A double gear passes the torque to the last stage of a small robot drive. Datum: the case's joint plane, Z toward the wheel.

- It turns on a fixed 2 mm steel pin, at up to 240 rpm, in grease.
- Input: an 8-tooth pinion, module 0.75, 25 degrees, profile shift +0.3, 12 mm away, at z 1.8 to 4.7. Reduction 3:1, 0.145 N m at stall.
- Output: a 24-tooth gear of the same module, profile shift -0.3, also 12 mm away, at z 4.8 to 8. Its teeth take 43 N at stall.
- Along the pin there is room from z 2.7, where another gear ends, to the case floor at z 8.2.
- 8,000 a year.

Both sets of teeth are heavily loaded, and the room along the pin is only 5.5 mm. The output pinion gets most of it, from z 4.3 to 8.1, to cover the full 3.2 mm of its mate. That leaves 1.5 mm for the input wheel, which takes 145/9 = 16 N, and a gap of 0.5 mm to the neighbouring wheel.

With such narrow teeth I choose nylon with 30% glass, moulded in one piece, for strength in both meshes. The counts follow from the centres: 24 teeth in, 8 out. The pinion has a profile shift of +0.3, which thickens its roots, and all roots are fully rounded. Around the 2.1 mm bore 1.2 mm of plastic is left under the pinion's teeth.

The pinion's free end is chamfered, because it slides into mesh at assembly. The gate is sunk 0.4 mm in the wheel's back, clear of the face that rubs.

The part in CadQuery (millimetres):

```python
"""Third gear."""

import cadquery as cq
from math import acos, cos, pi, radians, sin, tan

CASE_T = 18.6
CASE_FLOOR = 1.1
LEAD_IN = 0.3
# module, count, pressure angle, profile shift, tip and root radius
COARSE_PINION, COARSE_WHEEL = (0.75, 8, 25, 0.3, 3.9, 2.25), (0.75, 24, 25, -0.3, 9.55, 7.9)  # the last two stages carry the stall torque
BACKLASH = 0.05  # off each tooth
END_PLAY, BORE_PLAY = 0.1, 0.1
PIN_D = 2
THIRD_WHEEL = (2.8, 4.3)
GEAR_TOP = CASE_T / 2 - CASE_FLOOR - END_PLAY
GATE_R, GATE_SINK_D, GATE_SINK_H = 5, 2.4, 0.4  # each wheel's gate is sunk in its back, away from the thrust faces


def involute(angle):
    return tan(angle) - angle


def half_tooth(teeth, r):
    """Half the angle of a tooth at radius r."""
    module, count, pressure_angle, shift, _, _ = teeth
    angle = radians(pressure_angle)
    base_radius = module * count / 2 * cos(angle)
    thick = module * (pi / 2 + 2 * shift * tan(angle)) - BACKLASH
    return thick / (module * count) + involute(angle) - involute(acos(min(base_radius / r, 1)))


def polar(r, a):
    return (r * cos(a), r * sin(a))


def spur(teeth, turn, z0, z1):
    """An involute gear with fully rounded roots, and a tooth at the angle turn."""
    _, count, _, _, tip, root = teeth
    step = 2 * pi / count
    foot = root * (1 + step / 2 - half_tooth(teeth, root))
    flank = [(r, half_tooth(teeth, r)) for r in (foot + (tip - foot) * t for t in (0, 0.15, 0.4, 0.7, 1))]
    outline = cq.Workplane("XY", origin=(0, 0, z0)).moveTo(*polar(foot, radians(turn) - flank[0][1]))
    for k in range(count):
        a = radians(turn) + k * step
        rising = [polar(r, a - h) for r, h in flank]
        falling = [polar(r, a + h) for r, h in reversed(flank)]
        outline = (
            outline.spline(rising[1:], includeCurrent=True)
            .lineTo(*falling[0])
            .spline(falling[1:], includeCurrent=True)
            .threePointArc(polar(root, a + step / 2), polar(foot, a + step - flank[0][1]))
        )
    return outline.close().extrude(z1 - z0)


def small_gear(teeth, z0, z1):
    """A pinion, chamfered at the end that slides into mesh."""
    count, tip = teeth[1], teeth[4]
    corner = (
        cq.Workplane("XZ")
        .polyline([(tip - LEAD_IN, z1), (tip + LEAD_IN, z1 - 2 * LEAD_IN), (tip + LEAD_IN, z1)])
        .close()
        .revolve(360, (0, 0), (0, 1))
    )
    return spur(teeth, 90 + 180 / count, z0, z1).cut(corner)


def large_gear(teeth, z0, z1):
    return spur(teeth, 90, z0, z1).cut(gate_dimple(z0))


def gate_dimple(z):
    return cq.Workplane("XY", origin=(0, -GATE_R, z)).circle(GATE_SINK_D / 2).extrude(GATE_SINK_H, taper=30)


bore_d = PIN_D + BORE_PLAY
result = (
    large_gear(COARSE_WHEEL, *THIRD_WHEEL)
    .union(small_gear(COARSE_PINION, THIRD_WHEEL[1], GEAR_TOP))
    .faces(">Z")
    .workplane(origin=(0, 0, GEAR_TOP))
    .cskHole(bore_d, bore_d + 2 * LEAD_IN, 90)
)
```
